Design the planet gear of a small bevel differential; two sit opposite each other in each of a crawler's two axles.

Distances are along the planet's axis from the point where all gear axes meet.

- Mates: two side gears at 90°, 14 teeth, module 0.8, 20°, teeth 2.5 mm long, profile shift −0.15. The ratio is 1.4.
- Pivot: a fixed, hardened 2 mm pin.
- Carrier: a flat wall at 7.2 mm takes the outward thrust; the recess narrows from 10.6 mm wide at 4 mm to 9.6 mm at the wall.
- Load: with the differential locked and one track jammed, a side gear carries 1.7 N m, shared by two planets.
- Motion: in turns, and when a track slips. Greased for life.
- Quantity: 8,000 a year.

The ratio gives 10 teeth. So few would be thin at the root, so they get a shift of +0.15, which matches the side gears' −0.15.

Each planet passes 0.85 N m to a side gear at a mean radius of 4.6 mm, or about 185 N on a tooth. With 2.5 mm of tooth and a mean module of 0.65, the root sees roughly 420 MPa. That is too much for ordinary sintered steel. I take 42CrMo4 hardened to 40 HRC.

Cutting bevel teeth this small one by one is slow. Metal injection moulding forms teeth, back and bore together, and hardening is the only step after it.

A 5 mm boss on the back ends at 7.12 mm, just short of the carrier's wall. It takes the thrust on a small radius and keeps the teeth's outer ends off the wall. The 2.05 mm bore runs directly on the pin, with no bush.

The part in CadQuery (millimetres):

```python
"""Planet gear."""

import math
import cadquery as cq

BACKLASH = 0.1
DIFF_MODULE = 0.8
DIFF_TEETH = (10, 14)
DIFF_FACE = 2.5


def sin(degrees):
    return math.sin(math.radians(degrees))


def cos(degrees):
    return math.cos(math.radians(degrees))


def tan(degrees):
    return math.tan(math.radians(degrees))


def polar(r, degrees):
    return r * cos(degrees), r * sin(degrees)


def spun(*profile):
    """The profile of (r, z) corners, revolved about the z axis."""
    return cq.Workplane("XZ").polyline(profile).close().revolve(360, (0, 0, 0), (0, 1, 0))


def flank_points(module, count, shift, backlash=BACKLASH):
    """(radius, half the tooth's angle) at the root, at the start, middle and tip of an involute flank."""
    pitch = module * count / 2
    base, root, tip = pitch * cos(20), pitch - (1.25 - shift) * module, pitch + (1 + shift) * module
    involute = lambda r: math.sqrt(max(r * r / base ** 2 - 1, 0)) - math.acos(min(base / r, 1))
    half = (module * (math.pi / 2 + 2 * shift * tan(20)) - backlash / 2) / (2 * pitch) + involute(pitch)
    start = max(base, root + 0.05)
    return [(r, math.degrees(half - involute(r))) for r in (root, start, (start + tip) / 2, tip)]


def bevel_back(module, count, mate):
    """How far behind the apex a bevel gear's roots end."""
    return module * mate / 2 + 1.25 * module * count / math.hypot(count, mate)


def bevel(module, count, mate, face, shift=0):
    """Straight bevel teeth on their root cone, with the apex at the origin and a flat back toward +z."""
    cone, reach = math.degrees(math.atan2(count, mate)), module * math.hypot(count, mate) / 2
    pitch = module * count / cos(cone) / 2
    (root, _), *flank = flank_points(module, count / cos(cone), shift, 2 * BACKLASH)
    out, way = cq.Vector(cos(cone), 0, -sin(cone)), cq.Vector(sin(cone), 0, cos(cone))
    on_back = lambda u, v: way * reach + out * (u - pitch) + cq.Vector(0, v, 0)
    curve = [polar(r, half) for r, half in flank]
    side = [(root - 0.3, curve[0][1] + 0.04), *curve]
    section = [on_back(u, v) for u, v in side] + [on_back(u, -v) for u, v in side[::-1]]
    small, foot, tip = 1 - face / reach, on_back(root, 0), on_back(flank[-1][0], 0)
    tooth = cq.Solid.makeLoft(
        [cq.Wire.makePolygon([p * f for p in section], close=True) for f in (small * 0.8, 1.3)], True
    )
    teeth = [tooth.rotate(cq.Vector(0, 0, 0), cq.Vector(0, 0, 1), 360 * k / count) for k in range(count)]
    back = bevel_back(module, count, mate)
    inner = [(0, foot.z * small), (foot.x * small, foot.z * small)]
    blank = spun(*inner, (foot.x * back / foot.z, back), (0, back))
    envelope = spun(
        *inner,
        (tip.x * small + 0.2, tip.z * small - 0.3),
        (tip.x - 0.1, tip.z * small - 0.3),
        (tip.x, back),
        (0, back),
    )
    return cq.Workplane(obj=blank.val().fuse(*teeth)).intersect(envelope)


back = bevel_back(DIFF_MODULE, *DIFF_TEETH)
hub = cq.Workplane("XY").workplane(offset=back).circle(5 / 2).extrude(7.12 - back)
bore = cq.Workplane("XY").circle(2.05 / 2).extrude(9)

result = bevel(DIFF_MODULE, *DIFF_TEETH, DIFF_FACE, 0.15).union(hub).cut(bore)
```
